Behind the open spokes of a patrol robot's drive wheel lies the axle's lip seal, and this shield turns with the wheel to keep thrown grit away from it and to make the wheel look dark behind its spokes. It sits between the wheel's cast hub, 54 mm across at that face, and a steel hub flange 62 mm across, centred on a pilot of 31.9 mm; six M6 screws on a 44 mm circle pass it and clamp the joint, which carries up to 60 N m. Around it the rim's as-cast inside is 177 mm in diameter; 300 are needed a year, for wet roads and speeds up to 100 rpm.

The shield lies inside a clamped joint that drives the wheel, so it must not creep. That rules out plastic, and 1 mm DC01 sheet does the job at little cost. A thin, flat disc also keeps the two hub faces parallel.

Its bore is 32.6 mm, an easy fit on the pilot, and six 6.6 mm holes let the screws through. The outside is 171 mm. That leaves 3 mm all round to the rim, enough for a rough casting that may sit off centre, and still covers nearly the whole opening behind the spokes.

The outline is laser-cut and needs no bend. Black powder coat protects it from road water and gives the dark background. The clamped area is masked and stays bare, because paint under the screws would settle and cost preload.

The model, in CadQuery:

```python
"""Wheel shield."""

import cadquery as cq

CLEAR = {1.6: 1.8, 2: 2.4, 3: 3.4, 4: 4.5, 5: 5.5, 6: 6.6, 8: 9}
WELL_R = 92.5
SLEEVE_PILOT = 32
SLEEVE_PCD = 44
SHIELD_T = 1

BARREL_R = WELL_R - 4.5


def make_wheel_shield():
    """Keeps grit off the axle's seal; dark behind the spokes."""
    return (
        cq.Workplane("XY")
        .circle((2 * BARREL_R - 5) / 2)
        .circle((SLEEVE_PILOT + 0.6) / 2)
        .extrude(SHIELD_T)
        .faces(">Z")
        .workplane(origin=(0, 0, SHIELD_T))
        .polarArray(SLEEVE_PCD / 2, 30, 360, 6)
        .hole(CLEAR[6])
    )


result = make_wheel_shield()
```
